- Upper left side member of a delivery robot's base frame; 60 a year.
- Datum: centre of the front post, at the deck's underside; distances run rearward.
- Aluminium posts 25 mm deep are welded under it at 0, 233, 518, 578 and 628.
- Cross tubes 25 mm square butt against its inner face at 0, 268, 578 and 628.
- A 5 mm deck lies on top. M5 × 40 countersunk screws pass through deck and rail at 0, 233, 518 and 628, and need at least 9 mm of thread in the posts.
- A 3 mm plastic skirt lies on the outer face, held by M4 screws at 108, 478 and 618, 7.5 mm below the deck.
- End covers leave room from -57 to 648.
- The frame is carried at 578 and, through the front cross tube, on castors that touch the floor as far ahead as -113. Between them the rail bears 500 N at mid-span and 400 N spread.
- Dry, indoors.

The posts and cross tubes are 25 mm, so a 25 mm square tube gives flush welds on every side. It also leaves 40 - 5 - 25 = 10 mm of each deck screw in its post. I saw it 696 mm long, which stays a few millimetres clear of both end covers.

The bending moment is 500 × 0.691/4 + 400 × 0.691/8 = 121 N m. A 4 mm wall, less the 5.5 mm screw holes, has a section modulus of about 1,610 mm³, so the stress is 75 MPa. That is acceptable even where welding has softened the 6061.

The thick wall has a second use. The skirt's M4 threads are cut straight into it and get more than five turns, so no nuts are needed inside a closed tube. Those three threads are tapped after welding, 5 mm above the rail's middle line. The deck holes run through both walls.

The model, in build123d:

```python
"""Left rail.

x = 0 lies 138 behind the front post's centre, and z = 0 on the rail's middle line, 12.5 below the deck's underside.
x runs rearward, and the outer face looks to -y.
"""

from functools import cache
from build123d import *

PLATE_T = 5
DECK_TOP = 256
DECK_UNDER = DECK_TOP - PLATE_T
HIDDEN_SCREW_Z, HIDDEN_SCREW_X = 243.5, (-30, 340, 480)  # the skirt's M4 screws; Z, like DECK_TOP, is a height above the floor
TUBE, TUBE_WALL, TUBE_R = 25, 4, 2
RAIL_ENDS = (-190, 506)
RAIL_UNDER = DECK_UNDER - TUBE
FRONT_X = -138
MIDDLE_X = 95
TAIL_POST_X = 380
REAR_X = 490
CLEAR = {3: 3.4, 4: 4.5, 5: 5.5, 6: 6.6, 8: 9}
X, Y, Z = Vector(1, 0, 0), Vector(0, 1, 0), Vector(0, 0, 1)
DOWN = (Align.CENTER, Align.CENTER, Align.MAX)
CUT = Mode.SUBTRACT


def spot(x, y, z, out=Z, along=None):
    """A place whose z axis points out of the face that it lies on."""
    out = Vector(out)
    return Location(Plane((x, y, z), x_dir=along or (Y if abs(out.X) > 0.99 else X), z_dir=out))


def holes(places, d, depth, above=0):
    with Locations(*[place * Pos(0, 0, above) for place in places]):
        Cylinder(d / 2, depth + above, align=DOWN, mode=CUT)


def tube_section(plane, size, wall, radius, deep=None):
    deep = deep or size
    with BuildSketch(plane) as section:
        RectangleRounded(size, deep, radius)
        if radius > wall:
            RectangleRounded(size - 2 * wall, deep - 2 * wall, radius - wall, mode=CUT)
        else:
            Rectangle(size - 2 * wall, deep - 2 * wall, mode=CUT)
    return section.sketch


DECK_POST_X = (FRONT_X, MIDDLE_X, TAIL_POST_X, REAR_X)


def side_rail(side):
    with BuildPart() as rail:
        extrude(tube_section(Plane.YZ.offset(RAIL_ENDS[0]), TUBE, TUBE_WALL, TUBE_R), amount=RAIL_ENDS[1] - RAIL_ENDS[0], dir=X)
        holes([Pos(x, 0, TUBE / 2) for x in DECK_POST_X], CLEAR[5], TUBE)
        holes([spot(x, side * TUBE / 2, HIDDEN_SCREW_Z - RAIL_UNDER - TUBE / 2, Y * side) for x in HIDDEN_SCREW_X], 4, TUBE_WALL)
    return rail.part


@cache
def make_left_rail():
    return side_rail(-1)


result = make_left_rail()
```
